The twelve coils of a small motor have to be joined to each other and to a plug-in power lead. This part does it, 20,000 times a year.

Datum: motor axis, y up. It rests on a plastic rim at radius 21.75 to 22.7. Three lugs, 4 mm wide, rise from that rim at 0°, 180° and 270°. From the coils come 24 tinned wire ends, 0.5 mm thick, at 16.2 and 19.1 mm along each of twelve lines, from 15° in steps of 30°. A 28 mm rotor is passed through the middle during assembly. Around it is an earthed casting of 22.9 mm radius with a slot 11 mm wide at the top; bare live metal keeps 3.3 mm from it. A three-way header, 10 x 4.2 x 6 mm, lies on it with its mouth at y 25.8. 200 V, 2.9 A peak, about 95 °C.

Twenty-four joints in fixed places, plus a header, are a circuit board's work: one soldering operation replaces hand-laid links. FR4, 1 mm thick, is stiff enough on its rim.

The ring runs from 14.8 to 22.5 mm radius. Inside, that leaves 0.8 mm round the rotor as it passes and about 1 mm of board beside the inner row of holes. Outside it clears the casting by 0.4 mm. The holes are 0.7 mm for 0.5 mm wire ends, so all 24 can be threaded at once.

Three notches, 4.2 mm wide, fit over the lugs with 0.1 mm on each side. With lugs on only three of four sides the ring cannot go on a quarter turn out. At the top a tongue, 10 mm wide, reaches to y 25.8 and supports the header along its full depth in the casting's slot.

The part in CadQuery (millimetres):

```python
"""Connection ring."""

from math import cos, radians, sin
import cadquery as cq

LUG_W, KEY_ANGLE = 4, 270
LUGS = {0: 1.3, 180: 1.3, KEY_ANGLE: 3.3}  # on the plastic rim: angle and height; the notches need only the angles
TEETH = 12
TOOTH_PITCH = 360 / TEETH
HALF_PITCH = TOOTH_PITCH / 2
TOOTH_ANGLES = [HALF_PITCH + k * TOOTH_PITCH for k in range(TEETH)]
RING_T = 1
RING_IN = 14.8
RING_OUT = 22.5
RING_NOTCH = 21.2
COIL_ENDS, COIL_END_HOLE = (19.1, 16.2), 0.7  # u of start and finish; their solder joints stay 3.3 from the earthed bracket
PHASE_SOCKET = (10, 4.2, 6)
PHASE_MOUTH = 25.8


def polar(r, angle):
    return r * cos(radians(angle)), r * sin(radians(angle))


def ring_body():
    """The connection ring with its notches, and the tongue that carries the power socket up into the bracket's slot."""
    tongue = cq.Workplane("XY").box(PHASE_SOCKET[0], PHASE_MOUTH, RING_T, centered=(True, False, False))
    body = (
        cq.Workplane("XY")
        .circle(RING_OUT)
        .extrude(RING_T)
        .union(tongue)
        .edges("|Z")
        .filter(lambda e: e.Center().y > RING_IN)
        .fillet(0.5)
    )
    notch = (
        cq.Workplane("XY")
        .box(4, LUG_W + 0.2, RING_T, centered=(False, True, False))
        .edges("|Z")
        .fillet(0.5)
        .translate((RING_NOTCH, 0, 0))
    )
    for angle in LUGS:
        body = body.cut(notch.rotate((0, 0, 0), (0, 0, 1), angle))
    return body.cut(cq.Workplane("XY").circle(RING_IN).extrude(RING_T))


ring = (
    ring_body()
    .faces(">Z")
    .workplane(origin=(0, 0, RING_T))
    .pushPoints([polar(u, a) for a in TOOTH_ANGLES for u in COIL_ENDS])
    .hole(COIL_END_HOLE)
)

result = ring
```
